Carton dust must be kept out of the ball valves of a foam vacuum gripper. The filtering layer is to be designed.

- It is glued between two sponge sheets of 440 x 320 mm, which have 11 mm holes at 221 cells.
- Four 12 mm studs pass through at (±140, ±80) from the centre.
- Up to about 0.19 l/s of air flows through each cell, upward when gripping. Short blasts downward should blow the dust off again.
- The narrowest gap behind it, beside a ball, is 0.5 mm.
- Air must not travel sideways from cell to cell.
- It is lifted out weekly and handled by its edges.
- 100 a year.

Dust has to come off again when the air reverses, so I take a thin woven cloth, which collects it on the surface, and not a thick felt. Polyester filter cloth of 0.2 mm adds almost nothing to the stack. It is ordered with openings of 0.1 mm, a fifth of the gap beside a ball, so that grains which still get through are too small to bridge that gap. Carton fibres are thinner than the openings but often 1 mm long, so one that slips through end first can still lodge beside a ball. A trial on dusty cartons must show whether the cloth has to be finer. Through an 11 mm opening, 0.19 l/s moves at only 2 m/s.

One piece covers the whole face. It has no holes at the cells, just four of 13 mm for the studs, so nothing needs aligning with 221 openings. Sideways leakage through the weave is stopped by the glue, which fills it wherever sponge lies on it.

It is cut by laser. The beam melts the polyester's edge, so the cloth does not fray at the rim where it is handled.

CAD program (FreeCAD, mm):

```python
"""Filter mesh."""

import FreeCAD as App
import Part
from FreeCAD import Vector

LENGTH, WIDTH = 440, 320
PAD_R = 2  # corners, as on the sponge sheets
MESH_T = 0.2
STUD_X, STUD_Y = 140, 80
STUD_HOLE = 13
QUADRANTS = [(1, 1), (-1, 1), (-1, -1), (1, -1)]
STUDS = [(sx * STUD_X, sy * STUD_Y) for sx, sy in QUADRANTS]


def perforated(corner, *patterns):
    """The whole sheet, less round holes: each pattern is (diameter, places)."""
    sheet = Part.makeBox(LENGTH, WIDTH, MESH_T, Vector(-LENGTH / 2, -WIDTH / 2, 0))
    upright = [
        e for e in sheet.Edges
        if e.BoundBox.ZLength > MESH_T / 2
        and e.BoundBox.XLength < MESH_T / 2
        and e.BoundBox.YLength < MESH_T / 2
    ]
    sheet = sheet.makeFillet(corner, upright)
    holes = [
        Part.makeCylinder(diameter / 2, MESH_T + 2, Vector(x, y, -1))
        for diameter, places in patterns
        for x, y in places
    ]
    return sheet.cut(holes)


def filter_mesh():
    return perforated(PAD_R, (STUD_HOLE, STUDS))


mesh = filter_mesh()

result = mesh
Part.show(result)
```
